This is the upper half of a small car's suspension strut. All distances run down the strut from its upper pin, which is 3.1 mm thick with 5 mm between its shoulders; the strut must rock 12° across it. A spring of 11 mm outside diameter, 0.9 mm wire and 34.6 mm length at rest stands on the lower half at 42.1 mm. A 2.5 mm rod ends in a piston head, 4.3 mm across and 1.5 mm thick, whose end rests at 16 mm and moves 11 mm up and 1.3 mm down to its stops. A gland, threaded M5 x 0.5 and 5.4 mm long with a 1 mm flange, guides the rod and is the lower stop. At full compression the lower half comes up to 25.6 mm. The load is up to 14 N, in wet grit; twenty are made a year.

Everything here lies on one axis, so the barrel is turned, and only the eye's flats and cross bore are added. I use 6061 aluminium, black anodised against grit and the rubbing piston.

The body is 7 mm across and ends 24.2 mm from the pin, which with the gland's flange leaves 0.4 mm to the lower half at full compression. The 4.5 mm bore is 19.2 mm deep: 5.4 for the gland, 1.3 down, 1.5 for the piston head and 11 up. Its flat bottom is the upper stop. The M5 x 0.5 thread leaves a 1 mm wall.

The eye is 3.2 mm wide, and its 3.8 mm bore opens toward both faces, so it can rock 15° on the pin.

An 11 mm flange at 7.5 mm carries the spring. A step on it, 8.8 mm across and 1.5 mm high, enters the spring's 9.2 mm inside and keeps it centred.

The model, in build123d:

```python
"""Strut barrel."""

from build123d import *

LEAD_IN = 0.3
EYE_D, EYE_W, EYE_BORE, EYE_SINK = 7, 3.2, 3.8, 0.5
SEAT_D = 11
SEAT_T = 1.5
TOP_SEAT = 7.5
BARREL_L = 24.2
BARREL_D = 7
BARREL_BORE = 4.5
TOP_FLATS = 4.2
GLAND_L = 5.4
GLAND_THREAD = 5
PISTON_L = 1.5
BARREL_TAP = GLAND_L + 1
DROOP, BUMP = 1.3, 11  # of the strut, from its place at rest: 15 mm at the wheels
BARREL_DEPTH = GLAND_L + DROOP + PISTON_L + BUMP
SPRING_D = 11
SPRING_WIRE = 0.9
SEAT_PILOT_D, SEAT_PILOT_L = SPRING_D - 2 * SPRING_WIRE - 0.4, 1.5  # a step inside each closed end coil centres it on its seat
SIDES = (-1, 1)
CUT = Mode.SUBTRACT


def block(xs, ys, zs, r=0, along=Axis.Z, mode=Mode.ADD):
    """A box between the given faces; its edges along one axis may be rounded."""
    low, high = zip(*map(sorted, (xs, ys, zs)))
    box = Solid.make_box(*(b - a for a, b in zip(low, high)), Plane(low))
    add(box.fillet(r, box.edges().filter_by(along)) if r else box, mode=mode)


def rod(a, b, d, mode=Mode.ADD):
    """A boss, bar or hole from a to b."""
    way = Vector(b) - Vector(a)
    add(Solid.make_cylinder(d / 2, way.length, Plane(a, z_dir=way)), mode=mode)


def turned(profile, plane=Plane.XY, mode=Mode.ADD):
    """A profile of (radius, height), revolved about the plane's normal."""
    with BuildSketch(Plane(plane.origin, plane.x_dir, -plane.y_dir)) as outline:
        with BuildLine():
            Polyline(*profile, close=True)
        make_face()
    return revolve(outline.sketch, Axis(plane.origin, plane.z_dir), mode=mode)


def about_x(y=0, z=0):
    return Plane((0, y, z), (0, 1, 0), (1, 0, 0))


def mirrored(profile):
    """A profile of (radius, x) for x > 0, with its other half, closed on the axis."""
    whole = [(r, -x) for r, x in reversed(profile)] + profile
    return [(0, whole[0][1]), *whole, (0, whole[-1][1])]


def seat_pilot(seat):
    """The profile of the step that centres a spring, from its seat to the barrel."""
    r, top = SEAT_PILOT_D / 2, seat + SEAT_PILOT_L
    return [(r, seat), (r, top - LEAD_IN), (r - LEAD_IN, top), (BARREL_D / 2, top)]


def strut_end(flats, seat, length):
    """An eye at z = 0 that can rock on its pin, a spring seat with its pilot, and a barrel."""
    with BuildSketch(Plane.XZ) as outline:
        with BuildLine():
            RadiusArc((0, -EYE_D / 2), (EYE_D / 2, 0), -EYE_D / 2)
            Polyline((EYE_D / 2, 0), (EYE_D / 2, seat - SEAT_T), (SEAT_D / 2, seat - SEAT_T), (SEAT_D / 2, seat), *seat_pilot(seat),
                     (BARREL_D / 2, length - LEAD_IN), (BARREL_D / 2 - LEAD_IN, length), (0, length), (0, -EYE_D / 2))
        make_face()
    revolve(outline.sketch, Axis.Z)
    for s in SIDES:
        block((s * EYE_W / 2, s * SEAT_D), (-SEAT_D, SEAT_D), (-EYE_D, flats), mode=CUT)
    turned(mirrored([(EYE_BORE / 2, EYE_W / 2 - EYE_SINK), (EYE_BORE / 2 + EYE_SINK, EYE_W / 2)]), about_x(), CUT)


with BuildPart() as barrel:
    strut_end(TOP_FLATS, TOP_SEAT, BARREL_L)
    rod((0, 0, BARREL_L), (0, 0, BARREL_L - BARREL_DEPTH), BARREL_BORE, CUT)
    rod((0, 0, BARREL_L), (0, 0, BARREL_L - BARREL_TAP), GLAND_THREAD, CUT)  # M5 x 0.5

result = barrel.part
```
